On a robot's lower arm, one pin links a cast lug to the rod eye of a balancing spring that pulls with 15.7 to 22.5 kN as the arm swings. From the lug's outer face, a 35 mm bore passes through 37 mm of iron; the eye lies beyond it from 42 to 82 mm, with a spherical bearing of 35 mm bore and 25 mm inner width centred at 62 mm. The lug's face has four M6 threads on a 56 mm circle, the pin is fitted and drawn from that side, only with the spring's gas let out, and 300 are made a year.

The eye hangs beside the lug, so this pin is a cantilever and its bending decides the steel. From the bearing's middle to the lug's inner edge is 62 − 37 = 25 mm. At 22.5 kN that makes 560 N m, and a 35 mm shank sees about 134 MPa there, pulsing with every swing. Quenched and tempered 42CrMo4 bar takes that with room to spare, where soft mild steel would leave little.

The shank keeps one diameter over its whole 82 mm, since lug and bearing have the same bore. It is turned and then ground, 0.06 mm under size, so it slides in from outside. It ends level with the eye's far side, 7.5 mm past the bearing's inner ring.

A 74 mm head, 10 mm thick, rests on the lug's face. Four M6 screws through it keep the pin from creeping out or turning; the bore takes the spring's pull.

The model, in FreeCAD:

```python
"""Rod pin. Z = 0 is the lug's outer face, and the shank runs from it toward -Z; BALANCER_Z and LUG_Z count from a plane 243 below that face."""

import math
import FreeCAD as App
import Part
from FreeCAD import Vector

FIT = 0.06  # play of a spigot in its seat, taken off the spigot
CLEARANCE = {3: 3.4, 4: 4.5, 5: 5.5, 6: 6.6, 8: 9, 10: 11, 12: 13.5, 16: 17.5, 20: 22}


def polar(r, angle, centre=(0, 0)):
    return centre[0] + r * math.cos(math.radians(angle)), centre[1] + r * math.sin(math.radians(angle))


def ring_of(r, count, first=0, centre=(0, 0)):
    return [polar(r, first + 360 * k / count, centre) for k in range(count)]


BALANCER_Z = 181
EYE_WIDTH = 40
EYE_BEARING_BORE = 35
PIN_CAP_D, PIN_CAP_T, PIN_SCREW_AT = 74, 10, ring_of(28, 4, 2)
ARM_PARTING = 206
LUG_Z = (ARM_PARTING, 243)
EDGE = 1  # chamfer of every square outside edge

PIN_LENGTH = LUG_Z[1] - BALANCER_Z + EYE_WIDTH / 2

shank = Part.makeCylinder((EYE_BEARING_BORE - FIT) / 2, PIN_LENGTH, Vector(0, 0, -PIN_LENGTH))
shank = shank.makeChamfer(EDGE, [e for e in shank.Edges if abs(e.CenterOfMass.z + PIN_LENGTH) < 1e-6])

cap = Part.makeCylinder(PIN_CAP_D / 2, PIN_CAP_T)
cap = cap.makeChamfer(EDGE, [e for e in cap.Edges if isinstance(e.Curve, Part.Circle)])

holes = [Part.makeCylinder(CLEARANCE[6] / 2, PIN_CAP_T + 2, Vector(x, y, -1)) for x, y in PIN_SCREW_AT]

result = shank.fuse(cap).removeSplitter().cut(holes)
Part.show(result)
```
